A toy's leg is pushed onto a plastic motor shaft. It needs an outer part that stops it at the right depth and lets a screw keep it there.
- The shaft's end must come level with the leg's outer face. The shaft is 5.4 mm round, 3.7 across two flats, with a bore in its end 1.8 mm in diameter and 7 deep.
- The screw is a 2.2 x 9.5 mm tapping screw with a 4.2 mm head, the type already used elsewhere in the toy.
- The leg's hub is 12 mm in diameter.
- The tyre of the leg's foot comes within 13 mm of the shaft's centre, on the same side.
- The torque goes through the leg, not through this part.
- Pupils assemble it. Indoor use; 4,000 a year.

With no torque to carry, a plain disc does the job. Glued over the leg's shaft hole, it closes the hole, and the leg slides on until the disc meets the shaft's end. That sets the depth without measuring.

The screw settles the thickness. Through 3 mm, a 9.5 mm screw goes 6.5 mm into a bore of 7. A 2 mm disc would let it strike the bottom before the head pulls tight. So the disc is laser-cut from 3 mm MDF.

The hole is 2.4 mm. The screw passes freely and bites only in the shaft, while its 4.2 mm head still has a seat all round. The outside is 12 mm, equal to the hub, which helps to centre the disc when gluing and stays 7 mm away from the tyre.

The part in CadQuery (millimetres):

```python
"""Hub cap."""

import cadquery as cq

SHEET = 3
HUB_D = 12
SCREW_HOLE_D = 2.4

result = (
    cq.Workplane("XY")
    .circle(HUB_D / 2)
    .circle(SCREW_HOLE_D / 2)
    .extrude(SHEET)
)
```
